Cables pass through the middle of a robot's forearm joint, where a reducer's hollow input spins round them at up to 790 rpm. They need a fixed tunnel that also keeps the reducer's grease in.

The datum is the front face of a disc that turns with the forearm. The disc is 18 mm thick, with a 64 mm hole and four M5 threads on a 78 circle. Behind it, the reducer's bore is 68 mm. A lip seal for a 64 mm shaft sits in the housing from 143 to 151 mm behind the datum, and the housing's wall ends at 163. Between tunnel and seal there are only 24 rpm, back and forth over 420°.

A 24 mm hose, two 10 mm leads and two 7 mm leads go through. 400 a year.

The tunnel has to fit inside 68 mm and still pass a hose and four leads. A turned tube, 63.8 mm outside and 56 inside, does both: it stays 2.1 mm clear of the spinning bore, and its wall is 3.9 mm.

A 92 mm flange, 4 thick, screws to the disc's front, on liquid gasket, as grease would creep out through the play behind it. The first 16 mm behind it measure 63.96, a close fit in the disc's hole that centres the tube on the seal. The rest is slightly smaller, so it slides in easily.

It ends 158 mm behind the datum, so it passes the seal by 7 mm and stops 5 short of the wall's end. This end is pushed through the seal, whose lip is narrower than its shaft until it is stretched. With only a 0.5 mm chamfer outside, the edge would still be 62.9 mm across and could cut or fold the lip. So the chamfer is 4 mm long, down to 60 mm at the end, and smooth; it starts 3 mm past the seal.

The lip would wear a groove in soft steel, as it rubs on the same place for years. C45 can be induction hardened there and then ground, while the rest stays as turned. The tube's 63.8 is 0.01 under the least that a seal for a 64 mm shaft allows (h11, 63.81 to 64), so the ground place, from 140 mm behind the datum to the long chamfer, measures 63.9, give or take 0.05; that still passes the disc's hole. Both ends of the bore are broken by 0.5 mm to spare the cables.

The part in build123d (millimetres):

```python
"""Roll sleeve."""

import math
from functools import cache
from typing import NamedTuple
from build123d import *

def level(z, way=1, x=0, y=0):
    """A face square to z that looks up (1) or down (-1)."""
    return Plane((x, y, z), (1, 0, 0), (0, 0, way))


def polar(radius, angle):
    return radius * math.cos(math.radians(angle)), radius * math.sin(math.radians(angle))


def corners(x, y):
    return (x, y), (-x, y), (-x, -y), (x, -y)


class Thread(NamedTuple):
    pitch: float
    drill: float
    clearance: float
    head: float
    counterbore: float
    key: float


METRIC = {3: Thread(0.5, 2.5, 3.4, 5.5, 6.5, 2.5), 4: Thread(0.7, 3.3, 4.5, 7, 8, 3), 5: Thread(0.8, 4.2, 5.5, 8.5, 10, 4),
          6: Thread(1, 5, 6.6, 10, 11, 5), 8: Thread(1.25, 6.8, 9, 13, 15, 6), 10: Thread(1.5, 8.5, 11, 16, 18, 8),
          12: Thread(1.75, 10.2, 13.5, 18, 20, 10), 16: Thread(2, 14, 17.5, 24, 26, 14), 20: Thread(2.5, 17.5, 22, 30, 33, 17)}  # ISO 4762 screws, ISO 273 holes


class Holes(NamedTuple):
    """Like holes in one face. kind: "tap" (blind), "tap through", "clear", "flat" (flat-bottomed), "ream" or "pin" (reamed blind);
    sink: the counterbore's depth; run: how deep the core drill goes, where a passage lies behind the thread."""
    face: Plane
    points: tuple
    size: float
    depth: float
    kind: str
    sink: float = 0
    run: float = 0


class Bolts(NamedTuple):
    """A pattern of like screws."""
    size: int
    length: float
    points: tuple

    def clear(self, face, grip, sink=0):
        return Holes(face, self.points, self.size, grip, "clear", sink)

    def tapped(self, face, grip):
        """Blind holes for these screws after they have passed through grip."""
        return Holes(face, self.points, self.size, math.ceil(self.length - grip + 2 * METRIC[self.size].pitch), "tap")

    def tapped_through(self, face, wall):
        return Holes(face, self.points, self.size, wall, "tap through")


def bolt_circle(size, length, count, diameter, first=0.5):
    return Bolts(size, length, tuple(polar(diameter / 2, 360 / count * (k + first)) for k in range(count)))


class Seat(NamedTuple):
    """A milled face or bore: d across, from its floor up by height. core: what is open before the cut; lead: the mouth's chamfer;
    straight: half the straight sides in x and y, if it is a rounded rectangle; island: a spigot that stays."""
    floor: Plane
    d: float
    height: float
    core: float = 0
    lead: float = 0
    straight: tuple = (0, 0)
    island: float = 0


class Rim(NamedTuple):
    """An outside edge of a face that the mill breaks by width: d across; straight: as for a Seat; half: only round the +y side, and down both straight sides."""
    face: Plane
    d: float
    width: float
    straight: tuple = (0, 0)
    half: bool = False


class Round(NamedTuple):
    """A turned piece along z: steps (diameter, to z) outside and inside, from z = start."""
    start: float
    outside: tuple
    inside: tuple = ()


class Reducer(NamedTuple):
    """A cycloidal reducer: output face at z = 0, body toward -z, case flange from -front to -back; dowels clock the next link.
    port: radius and angle of the grease outlet in the output's face."""
    flange: float
    body: float
    out: float
    length: float
    front: float
    back: float
    case_bolts: Bolts
    out_bolts: Bolts
    ratio: float
    input_d: float
    dowels: tuple
    sink: float = 0
    hollow: float = 0
    port: tuple = ()


PLAY = 0.04  # off small pilots
LEAD = 1
EDGE = 0.5
BACKLASH = 0.06  # of the module
RIM_RUN_OUT = 0.8  # the chamfer mill's point runs so far outside the edge that it breaks
KEY_HEIGHT = {12: 3, 10: 3, 6: 2.5, 5: 2}  # DIN 6885 keys, above the shaft
KEYWAY = 0.3  # deeper than the key stands
ROLL_REDUCER = Reducer(290, 240, 215, 80, 25, 55, bolt_circle(10, 55, 12, 265), bolt_circle(12, 90, 12, 175), 33, 104, ((65, 0),), sink=14, hollow=68)


class Hub(NamedTuple):
    """The end of a hollow reducer's input, which carries a wheel, and the cable sleeve that runs through it."""
    proud: float
    spigot: float
    bolts: Bolts
    sleeve: float
    seal: tuple
    flange: float
    flange_bolts: Bolts


ROLL_HUB = Hub(16, 74, bolt_circle(6, 30, 6, 89), 64, (64, 80, 8), 92, bolt_circle(5, 12, 4, 78))
SLEEVE_FLANGE = 4
SEAL_RUN = 20  # the sleeve's end, induction hardened and ground to 63.9, give or take 0.05, for the seal's lip
LEAD_IN = (60, 4)  # the long chamfer that opens the lip: diameter at the end, and length; smooth, without burrs
HOUSING_FRONT = 175
BULKHEAD = (85, 105)
ROLL_FACE = HOUSING_FRONT + ROLL_REDUCER.back
TUBE_DISC = 18


def polygon(points):
    """A face through corners (x, y) or (x, y, radius)."""
    face = Face(Wire.make_polygon([p[:2] for p in points]))
    for x, y, radius in (p for p in points if len(p) > 2):
        face = face.fillet_2d(radius, [face.vertices().sort_by_distance((x, y, 0))[0]])
    return face


def oblong(width, height, radius, x=0, y=0):
    return tuple((x + u, y + v, radius) if radius else (x + u, y + v) for u, v in corners(width / 2, height / 2))


def slab(face, outline, start, stop):
    """An outline drawn on the face, from start to stop above it."""
    return Solid.extrude(face.offset(start) * outline, face.z_dir * (stop - start))


def wrap(circles, grow=0):
    """The face inside a band that runs anticlockwise round circles (x, y, radius); it passes inside those with a negative radius."""
    circles = [(Vector(x, y), r + grow) for x, y, r in circles]
    normals = []
    for (a, ra), (b, rb) in zip(circles, circles[1:] + circles[:1]):
        normals.append((b - a).normalized().rotate(Axis.Z, -math.degrees(math.acos((ra - rb) / (b - a).length))))
    edges = []
    for k, (centre, r) in enumerate(circles):
        after, r_after = circles[(k + 1) % len(circles)]
        edges.append(Edge.make_tangent_arc(centre + normals[k - 1] * r, normals[k - 1].rotate(Axis.Z, 90), centre + normals[k] * r))
        edges.append(Edge.make_line(centre + normals[k] * r, after + normals[k] * r_after))
    return Face(Wire(edges))


def drafted(face, circles, start, stop, grow_start=0, grow_stop=0):
    """A wrapped outline from start to stop above the face, grown by so much at each end."""
    return Solid.make_loft([face.offset(z) * wrap(circles, grow).outer_wire() for z, grow in ((start, grow_start), (stop, grow_stop))], ruled=True)


def spun(points, face=Plane.XY):
    """A section (radius, z[, corner radius]) revolved about the face's axis."""
    return face * Solid.revolve(Plane.XZ * polygon(points), 360, Axis.Z)


def hole_cutters(holes):
    """The room that drill, tap and counterbore leave."""
    size, depth = holes.size, holes.depth
    if holes.kind == "tap":
        core, run = METRIC[size].drill / 2, holes.run or depth + 2 * METRIC[size].pitch
        section = [(size / 2, 0), (size / 2, -depth), (core, -depth), (core, -run), (0, -run - core * math.tan(math.radians(20)))]
    elif holes.kind == "pin":
        section = [(size / 2, 0), (size / 2, -depth), (0, -depth - size / 2 * math.tan(math.radians(20)))]
    elif holes.kind == "clear":
        r, sunk = METRIC[size].clearance / 2, METRIC[size].counterbore / 2
        section = ([(sunk, 0), (sunk, -holes.sink), (r, -holes.sink)] if holes.sink else [(r, 0)]) + [(r, -depth), (0, -depth)]
    else:
        section = [(size / 2, 0), (size / 2, -depth), (0, -depth)]
    cutter = spun([(0, 0), *section])
    return [holes.face.location * Pos(x, y) * cutter for x, y in holes.points]


def seat_cutter(seat):
    r, h, lead = seat.d / 2, seat.height, seat.lead
    if any(seat.straight):
        return slab(seat.floor, wrap([(x, y, r) for x, y in dict.fromkeys(corners(*seat.straight))]), 0, h)
    mouth = [(r, h - lead), (r + lead, h)] if lead else [(r, h)]
    return spun([(seat.island / 2, 0), (r, 0), *mouth, (seat.island / 2, h)], seat.floor)


def rim_cutter(rim):
    r, depth, (x, y) = rim.d / 2 + RIM_RUN_OUT, rim.width + RIM_RUN_OUT, rim.straight
    if any(rim.straight):
        circles = [(u, v, r) for u, v in corners(x, y)]
        ring = slab(rim.face, wrap(circles, depth), -depth, 0).cut(drafted(rim.face, circles, -depth, 0, 0, -depth))
    else:
        ring = spun(((r - depth, 0), (r, -depth), (r + depth, 0)), rim.face)
    return ring.split(Plane(rim.face.origin - rim.face.y_dir * y, z_dir=rim.face.y_dir)) if rim.half else ring


def machine(features):
    """Cuts seats, rims and holes from the piece that is being built."""
    for seat in (f for f in features if isinstance(f, Seat)):
        add(seat_cutter(seat), mode=Mode.SUBTRACT)
    for rim in (f for f in features if isinstance(f, Rim)):
        add(rim_cutter(rim), mode=Mode.SUBTRACT)
    cutters = [cutter for f in features if isinstance(f, Holes) for cutter in hole_cutters(f)]
    if cutters:
        add(cutters, mode=Mode.SUBTRACT)


def contour(start, steps, sign):
    """Points (radius, z) along turned steps, with their edges broken and small steps tapered; sign is 1 outside and -1 inside."""
    points, z = [], start
    for k, (d, stop) in enumerate(steps):
        r = d / 2
        before, after = (sign * (d - steps[n][0]) if d and 0 <= n < len(steps) else d for n in (k - 1, k + 1))
        points += [(r - sign * EDGE, z), (r, z + EDGE)] if before > 3 * EDGE else [(r, z + 2 * LEAD * (before > 0))]
        points += [(r, stop - EDGE), (r - sign * EDGE, stop)] if after > 3 * EDGE else [(r, stop - 2 * LEAD * (after > 0))]
        z = stop
    return points


def turned(shape, features=(), gear=None, key=None):
    """A turned piece with its holes, teeth and keyway."""
    inside = shape.inside or ((0, shape.outside[-1][1]),)
    with BuildPart() as part:
        with BuildSketch(Plane.XZ):
            Polygon(*contour(shape.start, shape.outside, 1), *reversed(contour(shape.start, inside, -1)), align=None)
        revolve(axis=Axis.Z)
        if gear:
            add(tooth_gaps(gear), mode=Mode.SUBTRACT)
        if key:
            add(key_block(inside[0][0], key, shape.start, inside[-1][1], KEYWAY), mode=Mode.SUBTRACT)
        machine(features)
    return part.part


def key_block(shaft, key, start, stop, extra=0, play=0):
    """A key or keyway on the +x side of a shaft."""
    top = shaft / 2 + KEY_HEIGHT[key] + extra
    return slab(Plane.XY, polygon(oblong(top, key - play, 0, top / 2)), start, stop)


def gap_flank(module, teeth, backlash):
    """One side of a tooth gap as a 20 degree hob leaves it: (radius, angle from the gap's middle) along fillet and involute."""
    pressure, pitch_r, nose = math.radians(20), module * teeth / 2, 0.3 * module
    base_r, sunk = pitch_r * math.cos(pressure), 1.25 * module - nose
    half = math.pi * module / 4 + backlash / 2
    shift = half - sunk * math.tan(pressure) - nose / math.cos(pressure)
    points = []
    for angle in map(math.radians, (90, 62, 42, 29, 22)):
        x, y = sunk / math.tan(angle) + nose * math.cos(angle), pitch_r - sunk - nose * math.sin(angle)
        points.append((math.hypot(x, y), math.atan2(x, y) - (sunk / math.tan(angle) - shift) / pitch_r))
    low = max(points[-1][0], base_r)
    for k in range(1, 6):
        r = low + (pitch_r + 1.25 * module - low) * k / 5
        roll = math.acos(base_r / r)
        points.append((r, half / pitch_r + math.tan(roll) - roll - math.tan(pressure) + pressure))
    return points


def gap_face(module, teeth, backlash):
    """A tooth gap whose middle lies on +x."""
    left, right = ([Vector(r * math.cos(a), way * r * math.sin(a)) for r, a in gap_flank(module, teeth, backlash)] for way in (1, -1))
    return Face(Wire([Edge.make_spline(left), Edge.make_line(left[-1], right[-1]), Edge.make_spline(right[::-1]), Edge.make_line(right[0], left[0])]))


def tooth_gaps(gear):
    """The gaps of a spur gear that has a tooth on +x."""
    gap = slab(Plane.XY, gap_face(gear.module, gear.teeth, BACKLASH * gear.module), gear.start, gear.stop)
    return [Rot(0, 0, 360 / gear.teeth * (k + 0.5)) * gap for k in range(gear.teeth)]


def sleeve_shape(hub, seat, length):
    """A cable sleeve: flange under z = 0, then its pilot, a slightly smaller run, and the ground place for the seal."""
    return Round(-SLEEVE_FLANGE, ((hub.flange, 0), (hub.sleeve - PLAY, seat), (hub.sleeve - 0.2, length - SEAL_RUN), (hub.sleeve - 0.1, length)), ((hub.sleeve - 8, length),))


def sleeve_holes(hub):
    return hub.flange_bolts.clear(level(-SLEEVE_FLANGE, -1), SLEEVE_FLANGE)


ROLL_SLEEVE = sleeve_shape(ROLL_HUB, TUBE_DISC, ROLL_FACE + TUBE_DISC - BULKHEAD[0] - 5)


@cache
def make_roll_sleeve():
    (d, stop), (tip, length) = ROLL_SLEEVE.outside[-1], LEAD_IN
    with BuildPart() as part:
        add(turned(ROLL_SLEEVE, [sleeve_holes(ROLL_HUB)]))
        add(spun(((tip / 2, stop), (d - tip / 2, stop - 2 * length), (d - tip / 2, stop))), mode=Mode.SUBTRACT)  # the cutter runs out as far again past the chamfer
    return part.part


result = make_roll_sleeve()
```
